Two identical pistons face each other in a Ø128 cylinder and turn a valve shaft that crosses it. 6,000 a year. Sizes in mm from the shaft and cylinder axes, valve closed, outward positive.

- Pinion: 16 teeth, module 3, 20°, face 61.5 from 33 below the cylinder axis upward. The piston drives it at y = -24, with a tooth centre 2.36 outward of the shaft.
- Pressure face at 44.5. Stroke 37.7 outward, plus 2.1 at either end. The cap begins at 112.
- Six spring packs on a Ø78 circle seat at 51: springs Ø38, ends Ø37, bore Ø12.2 × 12 with 2° draft; 440 to 821 N each. They hang here until the cap is on.
- O-ring 120.5 × 4; split bearing band 1.6 thick, 8 wide.
- Behind the rack, near its tip, a pad 2.4 thick, 28 × 60, with a 3 deep locating rim.
- Load: 8 bar, valve stuck. -20 to +80 °C.

At 8 bar the piston pushes 0.8 × π/4 × 128² = 10.3 kN. The springs push back with at least 6 × 440 N = 2.6 kN, and the other 7.7 kN goes through the teeth. Over 61 mm, with a form factor of 0.45, the roots see about 93 MPa. A380 yields at 160, so head and rack can be one die casting with no joint between them. Only the head and its grooves are turned.

- The rack is 85 mm long with six teeth. It stops short of the other piston's crown and keeps about 1 mm at full overtravel.
- The pull acts 24 mm off the axis and bends rack against crown. Four 6.4 mm gussets tie them, blended at R7 and running out at 25°.
- The rack's back is cored into pockets between ribs 5.4 mm thick at the root, for even walls. One pocket takes the pad's rim.
- The head is 26 mm long and 127.2 mm across. Its seal groove, Ø121, squeezes the O-ring by 12.5 %, low enough to slide. The band sits behind it.
- The crown is 6.5 mm thick at the die's parting and thins with its 1° draft to 4.9 mm at the far edge. On it stand six pins, 11 mm tall with coned tips, long enough for a pack to hang on.

The part in CadQuery (millimetres):

```python
"""Piston."""

import math
import cadquery as cq

BORE = 128
BOSS_LEAD = 1.2
CORE_DRAFT = 2
CAST_R = 1.5
ROOT_FILLET = 0.8
MODULE = 3
TEETH = 16
PRESSURE_ANGLE = 20
PITCH_R = MODULE * TEETH / 2
TOOTH_PITCH = math.pi * MODULE
FACE_W = 66
MESH_PHASE = 0.25  # pitches from the pinion axis to the next rack tooth, valve closed
CROWN_X = 44.5  # from the pinion axis, valve closed
HEAD_L, HEAD_D, CROWN_T, CROWN_DRAFT, HEAD_LEAD = 26, BORE - 0.8, 6.5, 1, 2.5
SKIRT_BORE, SKIRT_DRAFT = 117, 2.5
RING_GROOVE = (6, 5, 121)  # start, width, diameter: 12.5 % squeeze, for a sliding air seal
BAND_GROOVE = (15.3, 8.3, 124.6)
RACK_L, RACK_BACK, RACK_D, RACK_DRAFT = 85, 34, 123, 1.5
RACK_TEETH = range(-4, 2)  # counted from the tooth next to the pinion axis
RACK_PLAY, RACK_ROOT_R, RACK_ADDENDUM = 0.1, 1.1, 2.8  # the short tips clear the pinion's roots
RIB_T = 5.4
RIB_PITCH = (FACE_W - RIB_T) / 3
GUSSET_PITCH, GUSSET_T, GUSSET_L, GUSSET_ANGLE, GUSSET_R = 18, 6.4, 23.5, 25, 7  # the gussets blend into the rack and run out flat into the crown
RACK_POCKETS = [(-70, 19), (-43.5, 23), (-14, 26)]  # middle and length
HUB_D, HUB_WALL, WEB_T, WEB_IN = 38, 6, 5.4, 44
EDGE = 0.5  # chamfers
PACKS, PACK_CIRCLE = 6, 78
PIN_D, PIN_TIP_D, PIN_CORE, PIN_CORE_DRAFT = 12, 7, 5, 3.5  # cored pins with coned tips locate the packs
PISTON_PIN = (9, 11)


def tan(degrees):
    return math.tan(math.radians(degrees))


def polar(radius, degrees):
    return radius * math.cos(math.radians(degrees)), radius * math.sin(math.radians(degrees))


PACK_PLACES = [polar(PACK_CIRCLE / 2, 90 + 360 / PACKS * k) for k in range(PACKS)]


def turned(profile):
    """A solid of revolution about the X axis from (radius, x) corners."""
    return cq.Workplane("XY").polyline([(x, r) for r, x in profile]).close().revolve(360, (0, 0, 0), (1, 0, 0))


def groove(sizes, outside):
    """The four (radius, height) corners of a groove in a shaft."""
    start, width, d = sizes
    return [(outside / 2, start), (d / 2, start), (d / 2, start + width), (outside / 2, start + width)]


def seat_pin(seat, height):
    """A pin that locates a spring pack."""
    return turned([(PIN_CORE / 2 - height * tan(PIN_CORE_DRAFT), 0), (PIN_D / 2, 0), (PIN_D / 2 - seat * tan(CORE_DRAFT), seat), (PIN_TIP_D / 2, height), (PIN_CORE / 2, height)])


def hollow_boss(d, wall, height):
    """A cored boss on x = 0, drafted inside and outside, with a lead-in for the spring packs."""
    top = d / 2 - height * tan(CORE_DRAFT)
    return turned([(d / 2 - wall, 0), (d / 2, 0), (top + 2 * BOSS_LEAD * tan(CORE_DRAFT), height - 2 * BOSS_LEAD), (top - BOSS_LEAD, height), (d - wall - top, height)])


POCKET_W = RIB_PITCH - RIB_T
CROWN_LINE = [(BORE * tan(CROWN_DRAFT), BORE - RACK_BACK), (0, -RACK_BACK), (BORE * tan(CROWN_DRAFT), -BORE - RACK_BACK)]
ROOT_Y = -PITCH_R - 1.25 * MODULE


def rack_tooth(x):
    """The corners of the rack tooth at x, in plan."""
    half = TOOTH_PITCH / 4 - RACK_PLAY / 2
    tip, root = half - RACK_ADDENDUM * tan(PRESSURE_ANGLE), half + 1.25 * MODULE * tan(PRESSURE_ANGLE)
    tip_y = RACK_ADDENDUM - PITCH_R
    return [(x + root, ROOT_Y), (x + tip, tip_y), (x - tip, tip_y), (x - root, ROOT_Y)]


def toothed_rack():
    """The rack with its teeth, and pockets in its back."""
    teeth = [p for k in reversed(RACK_TEETH) for p in rack_tooth((k + MESH_PHASE) * TOOTH_PITCH - CROWN_X)]
    corners = [(CROWN_T / 2, -BORE / 2), (CROWN_T / 2, ROOT_Y), *teeth, (-RACK_L + 0.2, ROOT_Y), (-RACK_L, -RACK_BACK), (-RACK_L + 0.8, -BORE / 2)]
    plan = (
        cq.Sketch()
        .polygon([*corners, corners[0]])
        .vertices(cq.selectors.BoxSelector((1 - RACK_L, ROOT_Y - 0.01, -1), (0, ROOT_Y + 0.01, 1)))
        .fillet(RACK_ROOT_R)
    )
    # the sides are drafted both ways from the die's parting
    side, lean = FACE_W / 2, RACK_BACK * tan(RACK_DRAFT)
    section = (
        cq.Sketch()
        .polygon([(0, side - lean), (-RACK_BACK, side), (-2 * RACK_BACK, side - lean), (-2 * RACK_BACK, lean - side), (-RACK_BACK, -side), (0, lean - side), (0, side - lean)])
        .circle(RACK_D / 2, mode="i")
    )
    rack = (
        cq.Workplane("XY", origin=(0, 0, -FACE_W))
        .placeSketch(plan)
        .extrude(2 * FACE_W)
        .intersect(cq.Workplane("YZ", origin=(-2 * RACK_L, 0, 0)).placeSketch(section).extrude(4 * RACK_L))
    )
    for x, length in RACK_POCKETS:
        pockets = (
            cq.Sketch()
            .push([(x, -RIB_PITCH), (x, 0), (x, RIB_PITCH)])
            .rect(length, POCKET_W)
            .reset()
            .vertices()
            .fillet(CAST_R)
        )
        rack = rack.cut(cq.Workplane("XZ", origin=(0, -RACK_BACK, 0)).placeSketch(pockets).extrude(RACK_BACK, taper=-CORE_DRAFT))
    return rack.faces("-Y").edges().fillet(ROOT_FILLET)


def crown_gusset():
    """A drafted gusset between the rack and the crown, on z = 0."""
    foot, toe = ROOT_Y - 1, ROOT_Y + (GUSSET_L + CROWN_T / 2) / tan(GUSSET_ANGLE)
    half, lean = GUSSET_T / 2, (toe - foot) * tan(RACK_DRAFT)
    heel = -GUSSET_L - GUSSET_R
    outline = (
        cq.Sketch()
        .polygon([(heel, foot), (CROWN_T / 2, foot), (CROWN_T / 2, toe), (-GUSSET_L, ROOT_Y), (heel, ROOT_Y), (heel, foot)])
        .vertices(cq.selectors.NearestToPointSelector((-GUSSET_L, ROOT_Y, 0)))
        .fillet(GUSSET_R)
    )
    return (
        cq.Workplane("YZ", origin=(CROWN_T / 2, 0, 0))
        .polyline([(foot, -half), (toe, lean - half), (toe, half - lean), (foot, half)])
        .close()
        .extrude(-2 * GUSSET_L)
        .intersect(cq.Workplane("XY", origin=(0, 0, -GUSSET_T)).placeSketch(outline).extrude(2 * GUSSET_T))
    )


def piston_casting():
    """Head and rack in one; the crown is at x = 0."""
    outside = HEAD_D / 2
    skirt_l = HEAD_L - CROWN_T
    piston = turned([(0, -1), (0, CROWN_T), (SKIRT_BORE / 2, CROWN_T), (SKIRT_BORE / 2 + skirt_l * tan(SKIRT_DRAFT), HEAD_L), (outside, HEAD_L), (outside, -1)])
    piston = piston.cut(
        cq.Workplane("XY", origin=(0, 0, -BORE))
        .polyline([*CROWN_LINE, (-HEAD_L, -BORE), (-HEAD_L, BORE)])
        .close()
        .extrude(2 * BORE)
    )
    piston = piston.union(toothed_rack())
    gusset = crown_gusset()
    for k in range(4):
        piston = piston.union(gusset.translate((0, 0, GUSSET_PITCH * (k - 1.5))))
    crown = piston.faces().filter(lambda f: f.normalAt().x < -0.99).sort(lambda f: f.Area())[-1]
    piston = crown.edges("%LINE").filter(lambda e: e.Center().y > ROOT_Y - 0.1).fillet(ROOT_FILLET)

    # Spring side: hub, webs between the packs, pins
    piston = piston.union(hollow_boss(HUB_D, HUB_WALL, skirt_l).translate((CROWN_T, 0, 0)))
    web_out = SKIRT_BORE / 2 + WEB_T / 2 + 1
    webs = (
        cq.Sketch()
        .parray((WEB_IN + web_out) / 2, 0, 360, PACKS)
        .rect(web_out - WEB_IN, WEB_T)
        .reset()
        .vertices()
        .fillet(CAST_R)
    )
    piston = piston.union(cq.Workplane("YZ", origin=(CROWN_T, 0, 0)).placeSketch(webs).extrude(skirt_l - 1, taper=SKIRT_DRAFT))
    pin = seat_pin(*PISTON_PIN)
    for y, z in PACK_PLACES:
        piston = piston.union(pin.translate((CROWN_T, y, z)))

    # Rounds the inside corners where webs, pins, hub and skirt stand on the floor
    on_floor = cq.selectors.BoxSelector((CROWN_T - 0.01, -BORE, -BORE), (CROWN_T + 0.01, BORE, BORE), boundingbox=True)
    return piston.edges(on_floor).fillet(ROOT_FILLET)


def head_profile():
    """The turned outside of the piston head, as (radius, x) corners."""
    r = HEAD_D / 2
    return [(r - HEAD_LEAD * tan(30), 0), (r, HEAD_LEAD), *groove(RING_GROOVE, HEAD_D), *groove(BAND_GROOVE, HEAD_D), (r, HEAD_L - EDGE), (r - EDGE, HEAD_L)]


result = piston_casting().cut(turned([*head_profile(), (BORE, HEAD_L), (BORE, 0)]))
```
